Five times a year we need the support that stands under the free end of an outrigger arm, where a 23 kg gearmotor sits beside a conveyor. The arm's underside is 290 mm above the floor, 40 mm wide, with an 8.2 mm groove between 3 mm lips and a 7 mm hole through the arm above the support's axis. Below, it meets a levelling foot whose M8 stem ends 50 mm above the floor at the middle setting, with a hexagon up to 17 mm and a 6.8 mm lock nut above that; the foot must adjust by 5 mm either way on an uneven laboratory floor, under as much as 720 N when the drive jams with its overload clutch seized.

Height decides this piece. The foot's hexagon ends at 17 mm and the lock nut needs 6.8 mm, so a lower end at 30 mm leaves 6.2 mm, enough to screw the foot in by 5 mm. That makes the leg 260 mm long.

It is sawn from 40 x 40 mm slotted 6063-T6 profile, with an M8 thread 26 mm deep at each end. The foot's stem enters 20 mm at the middle setting, 25 mm when screwed in and 15 mm when screwed out, so it never bottoms. The upper thread takes a screw whose head lies in the arm's groove.

The load is slight: 720 N over 783 mm² is 0.9 MPa. With nothing joined to its sides, the leg needs no cross holes.

The part in CadQuery (millimetres):

```python
"""Arm leg, upright: z = 0 is its lower end, 30 above the floor."""

import cadquery as cq

PROFILE, PROFILE_R, CORE_D = 40, 2, 6.8
HALF = PROFILE / 2
SLOT_W, SLOT_LIP, SLOT_INNER_W, SLOT_KNEE, SLOT_FLOOR_W, SLOT_DEPTH, SLOT_R = 8.2, 3, 20, 7.5, 9, 13, 0.5
CORE_TAP_DEPTH = 26
M8 = 8
TOP_Z = 310
LEVEL_Z = 30
ARM_LEG = TOP_Z - HALF - LEVEL_Z


def mirrored(*points):
    """A polygon that is symmetric about the y axis, from its right half."""
    return cq.Workplane("XY").polyline([*points, *((-x, y) for x, y in points[::-1])]).close()


slot = (
    mirrored((SLOT_FLOOR_W / 2, HALF - SLOT_DEPTH), (SLOT_INNER_W / 2, HALF - SLOT_KNEE), (SLOT_INNER_W / 2, HALF - SLOT_LIP),
             (SLOT_W / 2, HALF - SLOT_LIP), (SLOT_W / 2, HALF + 1))
    .extrude(ARM_LEG)
    .edges("|Z and (not >Y)")
    .fillet(SLOT_R)
)

bar = (
    cq.Workplane("XY")
    .rect(PROFILE, PROFILE)
    .extrude(ARM_LEG)
    .edges("|Z")
    .fillet(PROFILE_R)
    .faces(">Z").workplane().hole(CORE_D)
    .faces(">Z").workplane().hole(M8, CORE_TAP_DEPTH)
    .faces("<Z").workplane().hole(M8, CORE_TAP_DEPTH)
)
for angle in (0, 90, 180, 270):
    bar = bar.cut(slot.rotate((0, 0, 0), (0, 0, 1), angle))

result = bar
```
